Each steered wheel of the carrier swings ±35° about an upright pin, and that pin is yours. It is held in two steel lugs, each 16 mm thick and reamed 25, with 124 mm between their inner faces. Between them turns the knuckle, on two greased bronze bushes of 25 mm bore. The bushes' centres are 15.5 and 99.5 above the lower lug's inner face.

The wheel puts 3 kN on the ground 145 mm outboard of the pin. A separate thrust bearing takes the vertical force, so the pin sees the tilting moment, doubled on bumps, and the forces of driving: up to 1.27 kN forward at the ground, 205 below the lower lug's centre, and 1.65 kN outward from the tie rod, 71 below that centre. The pin goes in from above and must not turn in its lugs. For that, a 6 mm high block is welded on the upper lug, its face 15.4 from the pin's axis. Under the lower lug there is room for a 3 mm washer and an M16 locknut. Wet and muddy; twenty a year.

The moment is 3 kN x 145 mm = 435 N m. The lugs' centres are 140 apart, so each holds 3.1 kN, and the pin bends most at the upper bush: 3.1 kN x 32.5 mm = 101 N m. At 25 mm diameter that is 66 MPa, or 132 on a bump. Full drive adds 1.65 kN x 71/140 x 32.5 mm = 27 N m in the same plane, and 1.27 kN x 205/140 x 32.5 mm = 60 N m across it. With the bump's 202 N m that makes 237 N m, or 154 MPa, which 42CrMo4 bears easily. The bushes need a hard, smooth surface, so the pin is turned, induction hardened and ground to 24.95.

The shank is 158.5 long, 2.5 more than the two lugs and the space between. The washer seats on the pin's shoulder, so that the nut can be tightened without drawing the lugs together. A shank of just 156 would leave nothing for paint and the plates' tolerance: if the lugs came out 0.2 thicker in all, the nut could take up the knuckle's whole end play of 0.2. Plate of 16 mm may be 1 mm over, which for two lugs, with 0.1 of paint on each outer face, makes 2.2 and still leaves the washer 0.3 clear of the lower lug. The head can rise 2.5 mm, or 3.7 if both plates are 0.6 under, and then still has 2.3 mm of the block beside it. Washer and nut sit 2.5 lower, where nothing is in their way. Below the shank comes a 27 mm end threaded M16, with a 13 mm relief groove where the thread runs out.

The head is 36 across and 6 high. A flat milled 15 from the axis faces the welded block with 0.4 play, so all turning happens in the greased bushes.

CAD program (CadQuery, mm):

```python
"""Kingpin. z = 0 is the underside of its head, on top of the upper lug; the lower lug's inner face is at z = -140."""

import cadquery as cq

PIN_D, PIN_HEAD_D, PIN_HEAD_H, PIN_THREAD, PIN_THREAD_L = 25, 36, 6, 16, 27
PIN_FLAT = 15
KING_BOSS_L = 120
SHIM_T = 1.8
LUG_T = 16
END_PLAY = 0.2
DUST_GAP = SHIM_T + END_PLAY  # at each end of the boss, shut by an O-ring
PIN_SPARE = 2.5  # for paint and the lugs' plate tolerance, so that the washer seats on the shoulder and not on the lug
PIN_L = KING_BOSS_L + 2 * (DUST_GAP + LUG_T) + PIN_SPARE


def turned(profile):
    """Revolves a profile of (radius, z)."""
    return cq.Workplane("XZ").polyline(profile).close().revolve(360, (0, 0), (0, 1))


def pin_profile(d, length, head, thread, thread_l):
    r, end = d / 2 - 0.025, -length - thread_l  # runs in the bushes
    return [(0, end), (thread / 2 - 1.5, end), (thread / 2, end + 1.5), (thread / 2, -length), (r - 1, -length), (r, 1 - length),
            (r, 0), (head / 2, 0), (head / 2, PIN_HEAD_H - 1), (head / 2 - 1, PIN_HEAD_H), (0, PIN_HEAD_H)]


KINGPIN = pin_profile(PIN_D, PIN_L, PIN_HEAD_D, PIN_THREAD, PIN_THREAD_L)
PIN_RELIEF = (13, -PIN_L - 3, -PIN_L)


def relief(d, start, end):
    return turned([(d / 2, start), (d / 2 + 5, start), (d / 2 + 5, end), (d / 2, end)])


flat = (
    cq.Workplane("XY")
    .box(2 * PIN_FLAT, 4 * PIN_FLAT, PIN_HEAD_H, centered=(True, True, False))
    .translate((-2 * PIN_FLAT, 0, 0))
)

result = turned(KINGPIN).cut(relief(*PIN_RELIEF)).cut(flat)
```
